- Closes the gap between a robot's shell and the bellows round its lift, and holds the bellows' lower end.
- Datum: the lift's axis, x to the rear.
- The shell's opening is 670 × 600, with corner radii of 150 in front and 65 behind. Behind, between y ±85, the opening runs on to x 420 and stays open over the main switch and fuses, whose block starts at x 334. The shell may shift by 2.
- The bellows' flat cuff lies on top: 620 × 550 outside, 20 wide, following the same corners.
- Eight pillars with M4 threads carry the piece at one height: (−65, ±235), (170, ±235), (−265, ±135) and (300, ±50).
- The lift's plate rises through the middle. It reaches y ±217 near the side pillars, y ±248 within 45 of the axis, and a radius of 281 in front. Two things under it rise too: a motor, which reaches x −251 beside the pillar at (−265, 135), and a grease nipple, which reaches y 223 beside the one at (170, 235).
- Load: the bellows and a resting hand. Dust from above. 300 a year.

This is a flat ring, so it is laser cut from 6061-T6 sheet and anodised.

The outside follows the shell's opening 3 inside it, which covers the shell's shift. Behind, it runs straight on at x 332, past the part that stays open, and clears the fuse block by 2. The inside is 580 × 510, level with the cuff's inner edge, so the cuff lies on metal all round.

Six of the pillars stand further in than that. Round-ended tabs, 16 wide, reach in to them and stop at y ±227 and, in front, about 8 outside the plate's radius. That leaves 10 to the rising plate at the sides, but only 5 to the grease nipple and, in front, 6 to the motor. The rear pair needs no tabs.

The rear screws lie under the cuff, so the heads must be flush. A countersink 9 across for an M4 head is 2.25 deep. That would cut right through 2 mm sheet, and 3 mm keeps 0.75 under it.

The model, in FreeCAD:

```python
"""Bellows frame. Floors the well round the bellows. Tabs reach in to the six pillars that stand inside the ring."""

import math

import FreeCAD as App
import Part
from FreeCAD import Vector

WELL_X, WELL_Y, WELL_FRONT_R, WELL_REAR_R = 335, 300, 150, 65  # opening for the lift
FINGER = 25  # the outside of the bellows' cuff lies this far inside the shell's opening
CLEAR = {3: 3.4, 4: 4.5, 5: 5.5, 6: 6.6, 8: 9}
STIFF_T = 3
RAIL_REAR = 300
PLEAT = 20
SIDE_PILLARS = [(x, s * 235) for x in (-65, 170) for s in (-1, 1)]  # the first pair stands aft of cables that rise with the lift
FRONT_PILLARS = [(-265, s * 135) for s in (-1, 1)]
FRAME_GAP = 3
FRAME_TAB = 16
FRAME_SINK = 9
HARNESS_SCREWS = (-50, 50)


def well_plan(inset, front=WELL_FRONT_R, rear=WELL_REAR_R):
    x, y = WELL_X - inset, WELL_Y - inset
    f, r = front - inset, rear - inset
    k = 1 - math.sqrt(0.5)  # from a corner's sides to the middle of its arc, per radius
    edges = [
        Part.LineSegment(Vector(-x + f, -y, 0), Vector(x - r, -y, 0)),
        Part.Arc(Vector(x - r, -y, 0), Vector(x - k * r, -y + k * r, 0), Vector(x, -y + r, 0)),
        Part.LineSegment(Vector(x, -y + r, 0), Vector(x, y - r, 0)),
        Part.Arc(Vector(x, y - r, 0), Vector(x - k * r, y - k * r, 0), Vector(x - r, y, 0)),
        Part.LineSegment(Vector(x - r, y, 0), Vector(-x + f, y, 0)),
        Part.Arc(Vector(-x + f, y, 0), Vector(-x + k * f, y - k * f, 0), Vector(-x, y - f, 0)),
        Part.LineSegment(Vector(-x, y - f, 0), Vector(-x, -y + f, 0)),
        Part.Arc(Vector(-x, -y + f, 0), Vector(-x + k * f, -y + k * f, 0), Vector(-x + f, -y, 0)),
    ]
    return Part.Face(Part.Wire([e.toShape() for e in edges]))


def tab(x, y, outward):
    """A tab with a round tip about a pillar, that runs outward into the ring."""
    pillar = Vector(x, y, 0)
    side = Vector(-outward.y, outward.x, 0) * (FRAME_TAB / 2)
    tip = pillar - outward * (FRAME_TAB / 2)
    root = pillar + outward * (2 * FRAME_TAB)
    arc = Part.Arc(pillar + side, tip, pillar - side).toShape()
    sides = Part.makePolygon([pillar - side, root - side, root + side, pillar + side])
    return Part.Face(Part.Wire([arc] + sides.Edges)).extrude(Vector(0, 0, STIFF_T))


REAR_PILLARS = [(RAIL_REAR, v) for v in HARNESS_SCREWS]
FRAME_PILLARS = [*SIDE_PILLARS, *FRONT_PILLARS, *REAR_PILLARS]

frame = well_plan(FRAME_GAP).extrude(Vector(0, 0, STIFF_T))
frame = frame.cut(well_plan(FINGER + PLEAT).extrude(Vector(0, 0, STIFF_T)))
tabs = [tab(x, y, Vector(0, math.copysign(1, y), 0)) for x, y in SIDE_PILLARS]
tabs += [tab(x, y, Vector(-1, 0, 0)) for x, y in FRONT_PILLARS]
frame = frame.multiFuse(tabs).removeSplitter()

sink_depth = (FRAME_SINK - CLEAR[4]) / 2  # 90 degree countersink
for x, y in FRAME_PILLARS:
    frame = frame.cut(Part.makeCylinder(CLEAR[4] / 2, STIFF_T, Vector(x, y, 0)))
    frame = frame.cut(Part.makeCone(CLEAR[4] / 2, FRAME_SINK / 2, sink_depth, Vector(x, y, STIFF_T - sink_depth)))

result = frame
Part.show(result)
```
